A chip on a computer card gives off 8 W through a flat metal lid, 25 mm square. An aluminium heat sink is sprung against it with 24 N, and we need something between the two that carries the heat with no more than 4 K lost.

Take the lid's centre as datum. The sink's flat underside covers the whole lid, but can settle up to 0.3 mm off centre in x and y. It has tapped holes that must stay uncovered; the nearest edge is at x ±12.2 mm. The soldered chip may sit slightly tilted, and the springs let the sink follow it.

The sink arrives at the card with this part already on it, and there is no oven for curing anything. Air in the computer reaches 35 °C, the chip up to 100 °C. 10,000 a year.

Both faces are flat but not quite parallel, and nothing may need curing. That points to a soft pad: ceramic-filled silicone of 3 W/mK, tacky enough to stay on the sink until assembly.

I make it 24 mm square. That leaves 0.5 mm to the lid's edge on every side, so the pad stays fully on the lid when the sink settles 0.3 mm off centre. It also stops 0.2 mm short of the nearest tapped holes.

At 0.5 mm thick, the loss is 8 × 0.0005 / (3 × 0.024²) = 2.3 K, inside the 4 K allowed. A 1 mm pad would lose 4.6 K. The springs press it with 24 / 576 = 0.04 MPa.

It is cut from the roll with a steel-rule die. The corners have a 1 mm radius, which the bent rule can follow.

The model, in OpenSCAD:

```openscad
// Thermal pad.

$fn = 96;

PAD_W = 24;
PAD_T = 0.5;
PAD_R = 1;

linear_extrude(height = PAD_T)
    offset(r = PAD_R)
        square(PAD_W - 2 * PAD_R, center = true);
```
